This piston drives the rod of a 16 mm air cylinder at up to 10 bar and 500 mm/s. Its front face is zero; plus is rearward.

Rod: a 7.94 mm shoulder bears on the front face. A 5.05 mm spigot passes through, and its hollow end can be flared at 90° to 6.8 mm. The joint must be airtight and stand 0.7 kN.

Cylinder: aluminium, 16 mm before anodising, which takes 0.025 off the bore. With the rod out, the full bore starts at +1.7. With the rod in, a 1.5 mm air hole in the wall spans +4.15 to +5.65. The seal, 16 x 11 x 1.7, must rest on neither edge; the hole feeds the rear face.

Rear stop: a soft ring, 14 across and 1.5 thick, rides on the piston and lands at +6.8. Its lip is 0.6 high with a 9.6 bore; above that the bore is 10.4. No metal may land.

Front stop: a like ring, held on the cylinder's collar round the rod, meets the front face at 0 with the rod out. No metal may land there either.

Yearly need: 20,000.

The seal has a window from +1.7 to +4.15. Its groove, 2 mm wide, runs from 1.9 to 3.9, which leaves 0.2 and 0.25 mm at rest; a hard, warm stop can use that up.

The rim ends at 4.7, so the wall behind the groove is 0.8 thick. From there the piston drops to 14 mm, and about two thirds of the air hole opens into the space behind the rim.

It is turned from 6061-T6, with rim, groove and bore in one chucking. The rim is 15.9 mm, which leaves 0.075 of play in the anodised bore. It has no wear ring, so it depends on grease and a small side load.

The 5.0 bore is 0.05 tight on the spigot, which seals the joint. A 90° countersink, 7.4 across, takes the flare 0.3 below the surface.

The soft ring sits at 5.3 and snaps behind a 10.2 mm bead. The hub ends at 6.2, 0.6 short of the landing.

The part in build123d (millimetres):

```python
"""Piston. z = 0 is the face that lands on the front bumper."""

from build123d import *

BORE_D = 16
CHAMFER = 0.3
BORE_Z = 10.7  # from the cylinder's front end to its full bore; a cone ahead of it leads the piston seal in
BUMPER_D = 14
BUMPER_T = 1.5
BUMPER_PROUD = 0.6  # beyond its hub, so that no metal lands
BUMPER_LIP_T = 0.6
HUB_D, BEAD_D, BEAD_EDGE = 9.6, 10.2, 0.1  # on collar and piston alike
HUB_H = BUMPER_T - BUMPER_PROUD
STOP_Z = 9  # from the cylinder's front end to the front bumper's face, which the piston meets at full stroke
PISTON_D, PISTON_L = BORE_D - 0.1, 6.2
PISTON_RIM_L = 4.7
RELIEF_D, RELIEF_Z = BUMPER_D, PISTON_L - HUB_H  # the rear bumper's seat; air from the rear port passes round it
PISTON_GROOVE_D, PISTON_GROOVE_W = 11, 2
OVERRUN = 0.2  # so that the seal's crown stays in the bore while the front bumper gives
PISTON_GROOVE_Z = BORE_Z - STOP_Z + OVERRUN
SPIGOT_D = 5
RIVET_D, RIVET_SUNK = 6.8, 0.3  # the spigot's end is flared into a 90 degree countersink, below the hub's face


def ring_sketch(corners):
    """Half a section through the bore's axis, from (radius, z) corners."""
    with BuildSketch(Plane.XZ) as section:
        Polygon(*corners, align=None)
    return section.sketch


def groove_sketch(inner_d, outer_d, z, width):
    return ring_sketch([(inner_d / 2, z), (outer_d / 2, z), (outer_d / 2, z + width), (inner_d / 2, z + width)])


def hub_sketch(bore_d, z):
    """Half the hub that holds a bumper on its seat at z: a neck for the lip, and a bead with a lead-in."""
    neck, bead, top = HUB_D / 2, BEAD_D / 2, z + HUB_H
    return ring_sketch([
        (bore_d / 2, z), (neck, z), (neck, z + BUMPER_LIP_T), (bead, z + BUMPER_LIP_T), (bead, top - BEAD_EDGE), (bead - BEAD_EDGE, top), (bore_d / 2, top)])


def circles(part, d, z):
    """The round edges about the axis that have this diameter, at this z."""
    return part.edges().filter_by(GeomType.CIRCLE).filter_by(lambda e: abs(2 * e.radius - d) < 1e-4 and abs(e.arc_center.Z - z) < 1e-4)


with BuildPart() as piston:
    revolve(ring_sketch([
        (0, 0), (PISTON_D / 2, 0), (PISTON_D / 2, PISTON_RIM_L), (RELIEF_D / 2, PISTON_RIM_L),
        (RELIEF_D / 2, RELIEF_Z), (0, RELIEF_Z)]), Axis.Z)
    revolve(hub_sketch(0, RELIEF_Z), Axis.Z)
    revolve(groove_sketch(PISTON_GROOVE_D, BORE_D, PISTON_GROOVE_Z, PISTON_GROOVE_W), Axis.Z, mode=Mode.SUBTRACT)
    with Locations((0, 0, PISTON_L)):
        CounterSinkHole(SPIGOT_D / 2, RIVET_D / 2 + RIVET_SUNK, PISTON_L, 90)
    for d, z in ((PISTON_D, 0), (PISTON_D, PISTON_RIM_L), (SPIGOT_D, 0)):
        chamfer(circles(piston, d, z), CHAMFER)

result = piston.part
```
